- Closes one side of a ball machine's frame between two steel uprights and carries electronics. One side holds the power supply, the other the control board.
- Datum: the middle of the four upright screws; u along the machine, v up.
- Uprights: M5 threads at (±94.5, ±35); their outer edges are at u ±108.5.
- Board: 140 x 90 mm, on M3 standoffs at (±65, ±40).
- Supply: 0.85 kg, M3 threads at (-44, 0) and (76, 0).
- Cables cross at (0, 67) through a snap-in grommet for a 25.4 mm hole.
- The deck's flange hangs down to v 53. Within 43 mm of the middle it is cut back to v 89.
- Vibration from wheels at up to 6,600 rpm; felt dust, no standing water.
- 4,800 a year.

One plate serves both sides if it carries both hole patterns, so I give it the board's four holes and the supply's two. That leaves one part to cut and stock, and no wrong one to pick up.

It is flat 2 mm DC01 steel, laser cut, deburred and powder coated. The sheet is stiff enough to tie the uprights together and thick enough for standoffs to be pressed in.

The body is 217 x 100 mm, flush with the uprights' outer edges. Its top ends at v 50, 3 mm under the flange. Only a rounded tab rises higher, into the flange's cut-out, to hold the grommet. The tab ends at v 85, 4 mm below the steel above, and tapers from a wide root so that tugged cables do not bend it. The grommet's hole is cut at 25.7 mm to leave room for the coating.

The model, in build123d:

```python
"""Side plate. One pattern of holes for the board and one for the supply, so that both sides are alike; the tab carries a grommet."""

from math import acos, atan2, degrees, hypot
from build123d import *

SHEET = 2
FRAME_FRONT = -80
FRAME_BACK = 137
ANGLE_GAUGE = 14
UPRIGHT_Z1 = 381
UPRIGHT_PLATE = (66, 136)
UPRIGHT_YS = (FRAME_FRONT + ANGLE_GAUGE, FRAME_BACK - ANGLE_GAUGE)
SIDE_HOLES = [(y, UPRIGHT_Z1 - h) for y in UPRIGHT_YS for h in UPRIGHT_PLATE]
SIDE_Y, SIDE_Z, SIDE_H = (FRAME_FRONT + FRAME_BACK) / 2, UPRIGHT_Z1 - sum(UPRIGHT_PLATE) / 2, 100
GROMMET_Z = 347
GROMMET_D = 25.4
GROMMET_TAB = 18
CLEAR = {3: 3.4, 4: 4.5, 5: 5.5, 6: 6.6}
STANDOFF_HOLE = 4.2
SUPPLY_HOLES = (-60, 60)
SUPPLY_SHIFT = 16
BOARD_HOLES = [(u * 65, v * 40) for u in (-1, 1) for v in (-1, 1)]
X = Vector(1, 0, 0)


def lobes(*circles):
    """The outline that a band takes round circles (x, y, radius), listed anticlockwise."""
    ways = [degrees(atan2(b[1] - a[1], b[0] - a[0]) - acos((a[2] - b[2]) / hypot(b[0] - a[0], b[1] - a[1]))) for a, b in zip(circles, (*circles[1:], circles[0]))]
    rim = lambda c, angle: Vector(c[0], c[1]) + X.rotate(Axis.Z, angle) * c[2]
    with BuildSketch() as sketch:
        with BuildLine():
            for i, circle in enumerate(circles):
                ThreePointArc(rim(circle, ways[i - 1]), rim(circle, ways[i - 1] + (ways[i] - ways[i - 1]) % 360 / 2), rim(circle, ways[i]))
                Line(rim(circle, ways[i]), rim(circles[(i + 1) % len(circles)], ways[i]))
        make_face()
    return sketch.sketch


with BuildPart() as plate:
    with BuildSketch():
        RectangleRounded(FRAME_BACK - FRAME_FRONT, SIDE_H, 5)
        add(lobes((0, GROMMET_Z - SIDE_Z, GROMMET_TAB), (0, 0, 2 * GROMMET_TAB)))
        with Locations((0, GROMMET_Z - SIDE_Z)):
            Circle(GROMMET_D / 2 + 0.15, mode=Mode.SUBTRACT)
        for places, d in (([(y - SIDE_Y, z - SIDE_Z) for y, z in SIDE_HOLES], CLEAR[5]), (BOARD_HOLES, STANDOFF_HOLE), ([(SUPPLY_SHIFT + u, 0) for u in SUPPLY_HOLES], CLEAR[3])):
            with Locations(*places):
                Circle(d / 2, mode=Mode.SUBTRACT)
    extrude(amount=SHEET)

result = plate.part
```
